The owner lifts this cartridge out of a pool robot by hand, with 0.5 kg of debris and about a litre of water in it, some 15 N. It carries a pleated panel on each broad side, 12.5 mm deep with a rim of about 288 × 118 mm and snap barbs 20 mm wide, past which no water may leak. Each of its long edges also has three clasps 20 mm wide, in the middle and 96 mm to each side, which hook over the outside of the frame. From the middle of its underside, a dirt door below hangs on a 3 mm pin 151 mm to one end and 3.6 mm up, and the door's catch hooks over a ledge 148 mm to the other end and 19 mm up. The bay's guides are 55.6 mm apart, its end walls stand about 157 mm out, and ribs on the lid 40 mm to each side come down to 182.4 mm. Plan 80,000 a year for chlorinated water.

Everything hangs on this frame, so it is one ring of PP, 292 mm long, 122 mm high and 55 mm deep. PP stands pool water and is light in the hand.

The middle band is 3.4 mm thick and 30 mm wide, and forms the dirt space. On each side the wall steps back by 1 mm, which leaves a ledge all round for a panel. Beyond the ledge the wall tapers, so the panel's rim wedges tight as its barbs snap into windows. Its clasps pass through notches in the edges of roof and floor, and keep these long walls from bowing off the rim.

Two mouths, 26 mm wide, open the floor to the door. An 8 mm tie between them keeps the two sides of the floor from spreading. The hinge lug and catch ledge are moulded on the ends.

A 3 mm grip rises 60 mm above the roof, with a 68 × 20 mm finger hole. Its top ends 0.4 mm under the lid's ribs, so a shut lid keeps the filter down.

CAD program (CadQuery, mm):

```python
"""Filter frame. x and y are measured from its middle, z from 44 mm below its underside."""

import math
import cadquery as cq

WALL = 2.5
THIN = 2.0
LEAST_DRAFT = 0.6
PLAY = 0.2  # a side, where mouldings run or slide
FILTER_X, FILTER_DEPTH, FILTER_UNDER, FILTER_TOP, PANEL_DEPTH = 146, 55, 44, 166, 12.5
FILTER_WALL, FILTER_LEDGE = 2.4, 3.4
FILTER_GRIP_TOP, KEEPER_X = 226, 40
BARBS_X, CLASPS_X, CATCH_WIDTH = (-48, 48), (-96, 0, 96), 20
MOUTHS_X = ((-137, -26), (-18, 137))
MOUTH_Y = 13
DOOR_UNDER = FILTER_UNDER - WALL
DOOR_HINGE = (-FILTER_X - 5, FILTER_UNDER + 3.6)
DOOR_PIN_D = 3
DOOR_LUG_Y = 7
DOOR_CATCH_X = FILTER_X + 2
DOOR_CATCH_Z = 63
LUG_DRAFT = math.degrees(math.atan(0.08 / DOOR_LUG_Y))

FILTER_HEIGHT = FILTER_TOP - FILTER_UNDER
FILTER_MIDDLE = (FILTER_UNDER + FILTER_TOP) / 2
PANEL_SEAT, BARB_AT = FILTER_DEPTH / 2 - PANEL_DEPTH, FILTER_DEPTH / 2 - 4


def slope(degrees):
    return math.tan(math.radians(degrees))


def rounded(width, height, radius):
    return cq.Sketch().rect(width, height).vertices().fillet(radius).reset()


def filter_outline(inset=0):
    return rounded(2 * (FILTER_X - inset), FILTER_HEIGHT - 2 * inset, 6 - inset)


def filter_wall(y):
    """How far the frame's inner face lies inside its outline, that far from its middle."""
    return FILTER_WALL - abs(y) * slope(LEAST_DRAFT)


def filter_room():
    """The dirt space, with a ledge all round on each side for a panel to seat on."""
    middle = (
        cq.Workplane("XZ", origin=(0, 0, FILTER_MIDDLE))
        .placeSketch(filter_outline(FILTER_LEDGE))
        .extrude(PANEL_SEAT, both=True, taper=-LEAST_DRAFT)
    )
    seat = (
        cq.Workplane("XZ", origin=(0, -PANEL_SEAT, FILTER_MIDDLE))
        .placeSketch(filter_outline(filter_wall(PANEL_SEAT)))
        .extrude(FILTER_DEPTH / 2 + 1 - PANEL_SEAT, taper=-LEAST_DRAFT)
    )
    return middle, seat, seat.mirror("XZ")


def filter_mouths(top=FILTER_UNDER + 4):
    """The two openings in the floor through which the dirt is tipped out; the tie between them keeps the panels from spreading."""
    return [
        cq.Workplane("XY", origin=((x0 + x1) / 2, 0, DOOR_UNDER))
        .placeSketch(rounded(x1 - x0, 2 * MOUTH_Y, 3))
        .extrude(top - DOOR_UNDER, taper=LEAST_DRAFT)
        for x0, x1 in MOUTHS_X
    ]


def make_filter_frame():
    half = FILTER_DEPTH / 2
    x, z = DOOR_HINGE

    frame = (
        cq.Workplane("XZ", origin=(0, 0, FILTER_MIDDLE))
        .placeSketch(filter_outline())
        .extrude(half, both=True, taper=LEAST_DRAFT)
    )

    lug_outline = (
        cq.Sketch()
        .polygon([
            (x - 3.6, z - 3.6),
            (x + 3.6, z - 3.6),
            (-FILTER_X + 1.5, z + 3),
            (-FILTER_X + 1.5, z + 5),
            (x - 3.6, z + 3.6),
            (x - 3.6, z - 3.6),
        ])
        .vertices("<Y")
        .fillet(3.5)
        .reset()
        .vertices(cq.NearestToPointSelector((x - 3.6, z + 3.6, 0)))
        .fillet(3)
        .reset()
    )
    lug = cq.Workplane("XZ").placeSketch(lug_outline).extrude(DOOR_LUG_Y, both=True, taper=LUG_DRAFT)
    ledge = (
        cq.Workplane("XZ")
        .polyline([
            (FILTER_X - 1, DOOR_CATCH_Z - 5),
            (DOOR_CATCH_X - 0.3, DOOR_CATCH_Z - 1),
            (DOOR_CATCH_X - 0.3, DOOR_CATCH_Z),
            (FILTER_X - 1, DOOR_CATCH_Z),
        ])
        .close()
        .extrude(DOOR_LUG_Y, both=True, taper=LUG_DRAFT)
    )
    frame = frame.union(lug).union(ledge)

    for room in filter_room():
        frame = frame.cut(room)

    grip_outline = (
        cq.Sketch()
        .polygon([
            (-58, FILTER_TOP - 1),
            (58, FILTER_TOP - 1),
            (KEEPER_X + 9, FILTER_GRIP_TOP),
            (-KEEPER_X - 9, FILTER_GRIP_TOP),
            (-58, FILTER_TOP - 1),
        ])
        .vertices(">Y")
        .fillet(6)
        .reset()
    )
    grip_hole = (
        cq.Workplane("XZ", origin=(0, 0, FILTER_GRIP_TOP - 18))
        .placeSketch(rounded(68, 20, 5))
        .extrude(2, both=True)
    )
    grip = cq.Workplane("XZ").placeSketch(grip_outline).extrude(1.5, both=True).cut(grip_hole)
    frame = frame.union(grip)

    for mouth in filter_mouths():
        frame = frame.cut(mouth)

    # Catches for the panels' barbs, in the end walls, then the same in the floor and the roof
    middle = cq.Workplane("XY", origin=(0, 0, FILTER_MIDDLE))
    barb_y = BARB_AT - 2.3
    end_windows = middle.pushPoints([(0, -barb_y), (0, barb_y)]).box(2 * (FILTER_X + 1), 5, CATCH_WIDTH + 2)
    long_windows = middle.pushPoints([(u, way * barb_y) for u in BARBS_X for way in (-1, 1)]).box(
        CATCH_WIDTH + 2, 5, FILTER_HEIGHT + 2
    )
    frame = frame.cut(end_windows).cut(long_windows)

    pin_hole = (
        cq.Workplane("XZ", origin=(x, 0, z))
        .circle((DOOR_PIN_D + PLAY) / 2)
        .extrude(DOOR_LUG_Y, both=True, taper=-LEAST_DRAFT)
    )
    frame = frame.cut(pin_hole)

    notch_from, notch_to = half - THIN - PLAY, half + 1
    notch_y = (notch_from + notch_to) / 2
    notches = middle.pushPoints([(u, way * notch_y) for u in CLASPS_X for way in (-1, 1)]).box(
        CATCH_WIDTH + 0.6, notch_to - notch_from, FILTER_HEIGHT + 2
    )
    return frame.cut(notches)


result = make_filter_frame()
```
